Please draw the deck of the welded stand that carries the clamp cylinder of a bench crimping machine. We need one.

Datum is the deck's centre, x along the cylinder's rod, y to the back. Two upright webs, 9.53 mm thick, stand below at y ±28.5. Each has two tabs, 20 mm wide and 8 mm high, at x ±28. The stand's M8 foot screws lie below at x ±50, y ±48, and are tightened from above with a 6 mm hexagon key once the stand is welded.

A flat saddle, 130 x 62 mm, lies on the deck, centred at (0, -29), with the cylinder on top. Four M5 screws come down at x -10 and 36, y -53 and -5, and reach 9 mm into the deck. Two 5 mm dowels stand at x 13, at the same y. The rod pushes with up to 550 N, 40 mm above the deck.

The deck has to locate the webs for welding, let a key through and hold the cylinder. I take a 130 x 120 mm piece of 9.53 mm S235 plate, laser-cut, because it welds well and gives the M5 screws their full 9 mm of thread.

Four slots, 20.5 x 10 mm, take the tabs with half a millimetre of play. The tabs end 1.5 mm below the top face, so the saddle lies flat over them. Four 10 mm holes pass the key, which is 6.9 mm across its corners.

The thrust tips the cylinder with 550 N x 40 mm = 22 N m. Over screws 46 mm apart that is about 240 N each. The tapped holes and the 4.98 mm press holes for the dowels are drilled after welding, so that distortion does not move them.

The part in FreeCAD (millimetres):

```python
"""Stand top."""

import FreeCAD as App
import Part
from FreeCAD import Vector

DOWEL = 5
GRIP = 0.02
DOWEL_TIGHT = DOWEL - GRIP
LEAD_IN = 0.5
PLATE = 9.53
DOWN = Vector(0, 0, -1)


def corners(a, b, centre=(0, 0)):
    """Four places, a by b apart."""
    return [(centre[0] + i * a / 2, centre[1] + j * b / 2) for i in (-1, 1) for j in (-1, 1)]


def shifted(places, by):
    return [(by[0] + a, by[1] + b) for a, b in places]


STAND_AT, STAND_L, STAND_W = (57, 88), 130, 120
WEB_PITCH = 57
TAB_L = 20
TAB_PITCH = 56
STAND_SCREWS = corners(100, 96)
ROD_Y = 59
CLAMP_X = -9
SCREW_Y = 24
MOUNT_SCREWS, MOUNT_DOWELS = corners(46, 2 * SCREW_Y, (79, 0)), [(79, -SCREW_Y), (79, SCREW_Y)]


def at_z(z, places):
    return [Vector(x, y, z) for x, y in places]


def slab(x, y, z):
    """A box between two values on each axis."""
    return Part.makeBox(x[1] - x[0], y[1] - y[0], z[1] - z[0], Vector(x[0], y[0], z[0]))


def holes(mouths, way, d, depth, lead_in=0):
    """Holes drilled along way from these mouths."""
    tools = []
    for mouth in mouths:
        tools.append(Part.makeCylinder(d / 2, depth, mouth, way))
        if lead_in:
            tools.append(Part.makeCone(d / 2 + lead_in, d / 2, lead_in, mouth, way))
    return tools


CLAMP_ON_STAND = (CLAMP_X - STAND_AT[0], ROD_Y - STAND_AT[1])


def stand_plate():
    plate = slab((-STAND_L / 2, STAND_L / 2), (-STAND_W / 2, STAND_W / 2), (0, PLATE))
    slot_l, slot_w = TAB_L + 0.5, PLATE + 0.5
    slots = [
        slab((x - slot_l / 2, x + slot_l / 2), (y - slot_w / 2, y + slot_w / 2), (0, PLATE))
        for x, y in corners(TAB_PITCH, WEB_PITCH)
    ]
    return plate.cut(slots)


top = stand_plate()
top = top.cut(holes(at_z(PLATE, STAND_SCREWS), DOWN, 10, PLATE))  # the key reaches the foot's screws through these
top = top.cut(holes(at_z(PLATE, shifted(MOUNT_SCREWS, CLAMP_ON_STAND)), DOWN, 5, PLATE))
top = top.cut(holes(at_z(PLATE, shifted(MOUNT_DOWELS, CLAMP_ON_STAND)), DOWN, DOWEL_TIGHT, PLATE, LEAD_IN))

result = top.removeSplitter()
Part.show(result)
```
